Between a robot's shock sensor and its welding torch, a bracket sets the torch's place and angle. The sensor's Ø44 face is the datum: it has four M5 threads on a 32 mm circle, and between them a Ø4 dowel and, 32 mm across from it, a Ø4 hole for a diamond pin that is pressed into the bracket. The torch clamp has a 50 × 40 mm foot with four M5 threads on 38 × 24 mm and, 38 mm apart, a Ø4 dowel and a Ø4 diamond pin. The foot's middle belongs 137 mm to the side of the sensor's axis and 70 mm in front of its face. The torch's axis lies 20.5 mm off the foot, along its 40 mm side, on the side away from the axis, and leans 18° in towards the axis. The worst load is 60 N at the clamp. A replacement must put the wire back where it was. Spatter is constant; 800 are needed a year.

Two flat seats at a fixed angle make a one-bend bracket. I laser cut it from 6 mm S355 and bend it by 108°, a right angle plus the 18° lean, on an inner radius of 8 mm.

The leg is 56 mm wide, which covers the sensor's face and the clamp's foot. Its weakest section runs through two screw holes, where 45 mm is left: W = 45 × 6² / 6 = 270 mm³. The torch's axis in the clamp is about 162 mm away, so 60 N gives at most 60 × 162 / 270 = 36 MPa. Strength is ample; the thickness serves stiffness.

Bending alone would not bring the wire back to its place. So the Ø4 dowel holes in both seats are reamed in a jig after the bend, and the Ø5.5 screw holes only clamp. Dowels cannot mend the angle of a seat, though: the wire ends some 300 mm beyond the clamp, where 1° of bending error would move it by 5 mm. Before the reaming, the flange is therefore trued until its outer face lies within 0.1 mm of the jig's over its 78 mm, which leaves 0.4 mm at the wire. The nearest screw hole is 39 mm from the bend, so it stays round.

The part is tumbled and zinc plated before the reaming, since 8 µm of zinc on the wall would narrow a Ø4 H7 hole by 16 µm, and its tolerance is 12 µm.

CAD program (build123d, mm):

```python
"""Torch arm."""

import math
from typing import NamedTuple
from build123d import *

FRONT = (1, 0, 0)
LEFT = (0, 1, 0)
UP = (0, 0, 1)
DOWN = (0, 0, -1)
POINT, JIG_POINT = 140, 118  # carbide drills, and the drill press's
PITCH = {3: 0.5, 4: 0.7, 5: 0.8, 6: 1, 8: 1.25, 10: 1.5, 12: 1.75, 16: 2, 20: 2.5}
DOWEL_D, DOWEL_L = 4, 10  # ISO 2338
GLAND_PITCH = 1.5  # M16 and M20 of glands and fittings
TAP_DRILL = {3: 2.5, 4: 3.3, 5: 4.2, 6: 5, 8: 6.8, 10: 8.5, 12: 10.2}
CLEAR = {3: 3.4, 4: 4.5, 5: 5.5, 6: 6.6, 8: 9, 10: 11, 16: 18, 20: 22}


def facing(at, way):
    """The plane through at whose z looks that way."""
    return Plane(at, x_dir=LEFT if abs(way[0]) == 1 else FRONT, z_dir=way)


def level(z, way=UP):
    return facing((0, 0, z), way)


def moved(plane, u=0, v=0, w=0, turn=0):
    """The plane shifted along its own axes, then turned about its z."""
    return Plane(plane.location * Pos(u, v, w) * Rot(0, 0, turn))


def polar(r, angle):
    return r * math.cos(math.radians(angle)), r * math.sin(math.radians(angle))


def ring(count, pcd, start=0):
    return [polar(pcd / 2, start + 360 * k / count) for k in range(count)]


def grid(w, h, u=0, v=0):
    return [(u + i * w / 2, v + j * h / 2) for i, j in ((1, 1), (-1, 1), (-1, -1), (1, -1))]


class Holes(NamedTuple):
    """Drilled holes. kind: plain, reamed, tapped (d is the thread) or flat (a counterbore or spot face). Blind ones end in the drill's point."""
    face: Plane
    spots: list
    d: float
    depth: float
    kind: str = "plain"
    blind: bool = False
    fine: float = 0  # the pitch, if it isn't coarse
    jig: bool = False  # made on the drill press, whose reamer goes to the hole's floor

    @property
    def pitch(self):
        return self.fine or PITCH[self.d] if self.kind == "tapped" else 0

    @property
    def drill(self):
        return TAP_DRILL[self.d] if self.pitch and not self.fine else self.d - self.fine - 0.2 * (self.kind == "reamed")

    @property
    def drilled(self):
        """Depth of the drill's full diameter."""
        return self.depth + self.blind * (0.6 * (not self.jig) if self.kind == "reamed" else 2.5 * self.pitch)

    def cut(self):
        r, core = self.d / 2, self.drill / 2
        tip = self.drilled + self.blind * core / math.tan(math.radians((JIG_POINT if self.jig else POINT) / 2))
        end = [(core, -self.depth), (core, -self.drilled)] if self.drilled > self.depth else []
        hole = turned([(0, 0), (r, 0), (r, -self.depth), *end, (0, -tip)])
        with Locations(self.face), Locations(*self.spots):
            add(hole, mode=Mode.SUBTRACT)


def tapped(face, spots, m, depth, blind=True, fine=0):
    return Holes(face, spots, m, depth, "tapped", blind, fine)


def machine(*features):
    for feature in features:
        feature.cut()


def outline(corners, plane=Plane.XY):
    """A face through corners (u, v) or (u, v, radius)."""
    with BuildSketch() as sketch:
        with BuildLine():
            Polyline(*[c[:2] for c in corners], close=True)
        make_face()
        for u, v, r in (c for c in corners if len(c) > 2 and c[2]):
            fillet(sketch.vertices().sort_by_distance((u, v, 0))[0], r)
    face = sketch.face()
    return plane.location * (face if face.normal_at().Z > 0 else -face)


def turned(profile, plane=Plane.XY):
    """A solid of revolution about the plane's z, through (r, z) or (r, z, radius)."""
    with BuildPart() as solid:
        revolve(outline(profile, Plane.XZ), Axis.Z)
    return plane.location * solid.part


class Plate(NamedTuple):
    """A cut blank on z = 0: its corners (or its diameter), holes (u, v, d), slots (u, v, length, width, angle), and threads that are drilled and tapped afterwards."""
    corners: list | float
    thickness: float
    holes: list = []
    slots: list = []
    taps: dict = {}

    @property
    def threads(self):
        return [tapped(level(self.thickness), spots, m, self.thickness, False, GLAND_PITCH * (m >= 16)) for m, spots in self.taps.items()]

    def blank(self):
        with BuildSketch() as sketch:
            add(outline(self.corners)) if isinstance(self.corners, list) else Circle(self.corners / 2)
            for u, v, d in self.holes:
                with Locations((u, v)):
                    Circle(d / 2, mode=Mode.SUBTRACT)
            for u, v, length, width, angle in self.slots:
                with Locations((u, v)):
                    SlotOverall(length, width, angle, mode=Mode.SUBTRACT)
        return sketch.sketch


class Bracket(NamedTuple):
    """Two plates and the bend between them. The leg ends at v = bend, and the flange begins at its own v = 0."""
    leg: Plate
    bend: float
    angle: float
    radius: float
    flange: Plate

    @property
    def axis(self):
        return Axis((0, self.bend, self.leg.thickness + self.radius), FRONT)

    @property
    def flange_plane(self):
        return Plane(Pos(self.axis.position) * Rot(self.angle, 0, 0) * Pos(0, 0, -self.axis.position.Z))


def cleared(spots, m):
    return [(u, v, CLEAR[m]) for u, v in spots]


class Pin(NamedTuple):
    """A diamond pin between the screws of a bolt circle; half of its length is the shank."""
    pcd: float
    angle: float
    d: float
    length: float
    head: str = "g6"
    step: float = 0  # the shank is this much thinner than the head

    @property
    def spots(self):
        return [polar(self.pcd / 2, self.angle)]

    @property
    def place(self):
        return Rot(0, 0, self.angle) * Pos(self.pcd / 2, 0)


SENSOR_BOLTS = ring(4, 32, 45)
TORCH_TILT, CLAMP_AT = 18, 54
CLAMP_BOLTS = grid(38, 24)
TORCH_PINS = [Pin(pcd, 180, DOWEL_D, DOWEL_L) for pcd in (52, 32, 38)]
FOOT_DOWELS, SENSOR_DOWELS, CLAMP_DOWELS = (ring(2, pin.pcd) for pin in TORCH_PINS)
TORCH_ARM = Bracket(
    Plate([(-28, -25, 15), (28, -25, 15), (28, 140), (-28, 140)], 6, cleared(SENSOR_BOLTS, 5)),
    140, 90 + TORCH_TILT, 8, Plate([(-28, 0), (28, 0), (28, CLAMP_AT + 24, 4), (-28, CLAMP_AT + 24, 4)], 6,
                                   cleared([(u, CLAMP_AT + v) for u, v in CLAMP_BOLTS], 5)))
TORCH_ARM_HOLES = [Holes(face, spots, DOWEL_D, TORCH_ARM.leg.thickness, "reamed")
                   for face, spots in ((level(0, DOWN), SENSOR_DOWELS), (-moved(TORCH_ARM.flange_plane, 0, CLAMP_AT), CLAMP_DOWELS))]


def bent_piece(bracket, *features):
    with BuildPart() as piece:
        extrude(bracket.leg.blank(), bracket.leg.thickness)
        revolve(piece.faces().sort_by(Axis.Y)[-1], bracket.axis, bracket.angle)
        extrude(bracket.flange_plane * bracket.flange.blank(), bracket.flange.thickness)
        machine(*features)
    return piece.part


result = bent_piece(TORCH_ARM, *TORCH_ARM_HOLES)
```
